- Carries the electrical units of a benchtop screw-driving machine, about 4 kg, at rest inside a dry console. It must itself be earthed through its supports.
- Datum: x from the machine's middle, y from the deck's front edge, mm.
- Supports: six M4 standoffs, 9 above the base plate, at x 0 and ±298, y 90 and 470.
- Two supply carriers with M4 screws: about (-215, 205) at ±50, ±120.5; about (-80, 160) at ±36.5, ±72.5.
- Screw heads 7.6 wide and 2.2 high stand out under these carriers, at ±25, ±75 and at 0, ±40 from the same centres.
- Five drives, M4: x -100, -55, -10, 35 and 85; y 320 and 430.
- Two mounting rails, M4: (-205, 410) and (60, 170), screws at ±65.
- Free room: x ±334, y 30 to 493; a service hatch opens behind.
- 300 a year.

Everything screws down from above, and nobody can hold a nut in the 9 mm under the tray. So 22 clinched M4 nuts sit in 5.4 mm holes, and their 2 mm bodies fit that gap.

The tray is 1.5 mm galvanised sheet, laser cut. It needs no paint, and its bare zinc makes the earth contact on the standoffs. It measures 620 x 420 mm, which covers all units and ends 3 mm before the hatch.

A flat sheet of that length would sag between supports, so the front and rear edges are bent up 10 mm. The ends stay open, which leaves two plain bends and no corners to close.

Six 10 mm holes let the screw heads under the supply carriers sink in, so the carriers lie flat. The standoff holes are 4.5 mm, with play for the spread of six pressed posts.

CAD program (build123d, mm):

```python
"""Tray. The electrical tray, stiffened by a flange in front and behind."""

from build123d import *

UP = (0, 0, 1)
RIGHT = (1, 0, 0)
SIDES = (-1, 1)
CUT = Mode.SUBTRACT
CLEAR = {3: 3.4, 4: 4.5, 5: 5.5, 6: 6.6, 8: 9}
CLINCH = {3: (4.2, 6.3, 1.5), 4: (5.4, 7.9, 2)}  # shank, body, height
SHEET, BEND_R = 1.5, 1.5
TRAY_HALF = 310
TRAY_Y = (70, 490)
TRAY_T = 1.5
TRAY_POSTS = [(x, y) for x in (-298, 0, 298) for y in (90, 470)]
MOTOR_SUPPLY_AT, MOTOR_SUPPLY, MOTOR_SUPPLY_HOLES = (-215, 205), (124, 225, 41), [(s * 25, t * 75) for s in SIDES for t in SIDES]
LOGIC_SUPPLY_AT, LOGIC_SUPPLY, LOGIC_SUPPLY_HOLES = (-80, 160), (97, 129, 30), [(0, s * 40) for s in SIDES]
SUPPLY_PLATE_LIP = 16
DRIVES_X = (-100, -55, -10, 35)
DRIVE_Y = 375
DRIVE_HOLES_Y = (-55, 55)
SERVO_DRIVE_X = 85
DIN_AT = [(-205, 410), (60, 170)]
DIN_SCREWS_X = (-65, 65)


def facing(spot, way, x_way=None):
    """A place whose z points along way."""
    return Plane(origin=spot, x_dir=x_way, z_dir=way).location


def span(size, middle=0):
    return middle - size / 2, middle + size / 2


def turned(profile, spots=((0, 0, 0),), way=UP, mode=Mode.ADD):
    """A profile of (radius, height) revolved at each spot."""
    body = Solid.revolve(Face(Wire.make_polygon([(r, 0, z) for r, z in profile])), 360, Axis.Z)
    with Locations(*(facing(spot, way) for spot in spots)):
        add(body, mode=mode)


def holes(spots, way, d, depth, sink=None, lead_in=0):
    """Holes into the face that looks along way; sink is a counterbore's diameter and depth."""
    mouth = [(sink[0] / 2, 0), (sink[0] / 2, -sink[1]), (d / 2, -sink[1])] if sink else [(d / 2 + lead_in, 0), (d / 2, -lead_in)] if lead_in else [(d / 2, 0)]
    turned([(0, 0), *mouth, (d / 2, -depth), (0, -depth)], spots, way, CUT)


def outline(corners):
    """A flat shape from corners (u, v) or (u, v, radius)."""
    with BuildSketch() as shape:
        Polygon(*(c[:2] for c in corners), align=None)
        for u, v, r in (c for c in corners if len(c) == 3):
            fillet(vertices().sort_by_distance((u, v, 0))[0], r)
    return shape.sketch


def bent_section(skin, t=SHEET, r=BEND_R):
    """The section of bent sheet: its outer skin turns left at each corner."""
    points = [Vector(p) for p in skin]
    inward = [Vector(a.Y - b.Y, b.X - a.X).normalized() for a, b in zip(points, points[1:])]
    inner = [p + (m + n) * (t / (1 + m.dot(n))) for p, m, n in zip(points, inward[:1] + inward, inward + inward[-1:])]
    rounded = lambda row, radius: [(p.X, p.Y, radius) if 0 < k < len(row) - 1 else (p.X, p.Y) for k, p in enumerate(row)]
    return outline(rounded(points, r + t) + rounded(inner, r)[::-1])


def along_x(shape, xs, mode=Mode.ADD):
    """A shape drawn in (y, z), extruded between two x."""
    extrude(Plane.YZ.offset(min(xs)) * shape, abs(xs[1] - xs[0]), dir=RIGHT, mode=mode)


def at_z(z, spots):
    return [(x, y, z) for x, y in spots]


def moved(at, spots):
    return [(at[0] + x, at[1] + y) for x, y in spots]


def plate_holes(supply):
    return [(s * (supply[0] / 2 - 12), t * (supply[1] + SUPPLY_PLATE_LIP) / 2) for s in SIDES for t in SIDES]


SUPPLY_SCREWS = moved(MOTOR_SUPPLY_AT, plate_holes(MOTOR_SUPPLY)) + moved(LOGIC_SUPPLY_AT, plate_holes(LOGIC_SUPPLY))
DRIVE_SCREWS = [(x, DRIVE_Y + y) for x in (*DRIVES_X, SERVO_DRIVE_X) for y in DRIVE_HOLES_Y]
DIN_SCREWS = [(u + x, v) for u, v in DIN_AT for x in DIN_SCREWS_X]
TRAY_NUTS = SUPPLY_SCREWS + DRIVE_SCREWS + DIN_SCREWS

with BuildPart() as tray:
    along_x(bent_section([(TRAY_Y[0], 10), (TRAY_Y[0], 0), (TRAY_Y[1], 0), (TRAY_Y[1], 10)], TRAY_T), span(2 * TRAY_HALF))
    holes(at_z(TRAY_T, TRAY_POSTS), UP, CLEAR[4], TRAY_T)
    holes(at_z(TRAY_T, moved(MOTOR_SUPPLY_AT, MOTOR_SUPPLY_HOLES) + moved(LOGIC_SUPPLY_AT, LOGIC_SUPPLY_HOLES)), UP, 10, TRAY_T)  # for the heads under the supplies' plates
    holes(at_z(TRAY_T, TRAY_NUTS), UP, CLINCH[4][0], TRAY_T)

result = tray.part
```
